- Last gear in a rolling toy's gearbox on the way to the wheels: it turns the upright drive shaft, and must never slip on it.
- Shaft: 2 mm steel, knurled where the gear sits, with a 3.2 mm shoulder below. Datum: the shoulder's top face.
- Driving pinion: 12 teeth, module 0.5, 20°, shift +0.3, at 13.5 mm from the shaft. It covers heights 0.9 to 4.5 mm.
- The step must reduce 3.5:1.
- The shaft runs on up through the gear and turns in a fixed post, whose lower end is 3.7 mm above the datum.
- Torque on the shaft: 23 N mm running, 84 N mm with the motor stalled; about 210 rpm.
- Greased gearbox, indoors. 200,000 a year.

A 3.5:1 step from 12 teeth needs 42, and the shift of -0.3 answers the pinion's +0.3, so the 13.5 mm centre distance holds. The gear is moulded in acetal like any small, quiet toy gear.

The toothed face is 2 mm wide, from 1.3 to 3.3 mm above the shoulder, inside the pinion's length and 0.4 mm under the post. At stall the teeth carry 84 / 10.5 = 8 N, roughly 20 MPa at their roots.

The grip on the shaft is the harder question. A 4.8 mm hub reaches down to the shoulder and makes the bore 3.3 mm long instead of 2. The lead-in takes 0.3 mm of that, so 3 mm grips, and the stall torque shears the bore's surface with 84 / (2π × 1² × 3) = 4.5 MPa. The bore is 1.92 mm, pressed over the knurl until the hub meets the shoulder, which sets the height without a gauge.

CAD program (FreeCAD, mm):

```python
"""Drive gear, the way up it runs. Z = 0 is the underside of the toothed face, 1.3 mm above the top of the shaft's shoulder."""

from math import acos, cos, pi, radians, sin, tan

import FreeCAD as App
import Part
from FreeCAD import Vector

THIN = 1.4  # wall of the gearbox
DRAFT = 0.6  # degrees, on the hub; the bore is straight
LEAD_IN = 0.3
BOSS_D = 4.8
TIGHT = 1.92
SHOULDER_T = 0.8
NECK_TOP_Z = 26.8
MODULE = 0.5
SHIFT = 0.3
BACKLASH = 0.06
FACE = 2
DRIVE_TEETH = 42
BRANCH_Z = 27.6 + 3.2  # underside of the wheel
DRIVE_SHOULDER_Z = NECK_TOP_Z + THIN + 0.5


def slope(angle):
    return tan(radians(angle))


def boss(d, root, tip, draft=DRAFT):
    """A round boss: d at its tip, and wider by the draft toward its root."""
    height = abs(tip - root)
    return Part.makeCone(d / 2 + height * slope(draft), d / 2, height, Vector(0, 0, root), Vector(0, 0, tip - root))


def bore(d, mouth, end):
    """A pin hole, d at its end, with a lead-in at its mouth."""
    way = LEAD_IN if end > mouth else -LEAD_IN
    axis = Vector(0, 0, way)
    lead_in = Part.makeCone(d / 2 + LEAD_IN, d / 2, LEAD_IN, Vector(0, 0, mouth), axis)
    hole = Part.makeCylinder(d / 2, abs(end - mouth) - LEAD_IN, Vector(0, 0, mouth + way), axis)
    return lead_in.fuse(hole)


def flank(teeth, module, shift, radii):
    """(radius, half angle of the tooth) along an involute flank of 20 degrees."""
    pitch, involute = module * teeth / 2, lambda angle: tan(angle) - angle
    base = pitch * cos(radians(20))
    half = (module * (pi / 2 + 2 * shift * slope(20)) - BACKLASH) / (2 * pitch) + involute(radians(20))
    return [(r, half - involute(acos(min(base / r, 1)))) for r in radii]


def toothed(teeth, points):
    """A ring of teeth, the first on +X, from (radius, half angle) at the root, at the foot of the flank, on it, and at the tip."""
    def at(k, point, side):
        angle = 2 * pi * k / teeth + side * point[1]
        return Vector(point[0] * cos(angle), point[0] * sin(angle), 0)

    root, foot, middle, tip = points
    edges = []
    for k in range(teeth):
        if foot[0] > root[0]:
            edges.append(Part.makeLine(at(k, root, -1), at(k, foot, -1)))
        edges.append(Part.Arc(at(k, foot, -1), at(k, middle, -1), at(k, tip, -1)).toShape())
        edges.append(Part.makeLine(at(k, tip, -1), at(k, tip, 1)))
        edges.append(Part.Arc(at(k, tip, 1), at(k, middle, 1), at(k, foot, 1)).toShape())
        if foot[0] > root[0]:
            edges.append(Part.makeLine(at(k, foot, 1), at(k, root, 1)))
        edges.append(Part.makeLine(at(k, root, 1), at((k + 1) % teeth, root, -1)))
    return Part.Face(Part.Wire(edges))


def spur(teeth, shift, low, high, addendum=1):
    pitch = MODULE * teeth / 2
    root, tip = pitch + MODULE * (shift - 1.25), pitch + MODULE * (shift + addendum)
    foot = max(root, pitch * cos(radians(20)))
    profile = toothed(teeth, flank(teeth, MODULE, shift, (root, foot, (foot + tip) / 2, tip)))
    profile.translate(Vector(0, 0, low))
    return profile.extrude(Vector(0, 0, high - low))


foot = DRIVE_SHOULDER_Z + SHOULDER_T - BRANCH_Z
gear = spur(DRIVE_TEETH, -SHIFT, 0, FACE)
gear = gear.fuse(boss(BOSS_D, 0, foot))
gear = gear.cut(bore(TIGHT, foot, FACE)).removeSplitter()

result = gear
Part.show(result)
```
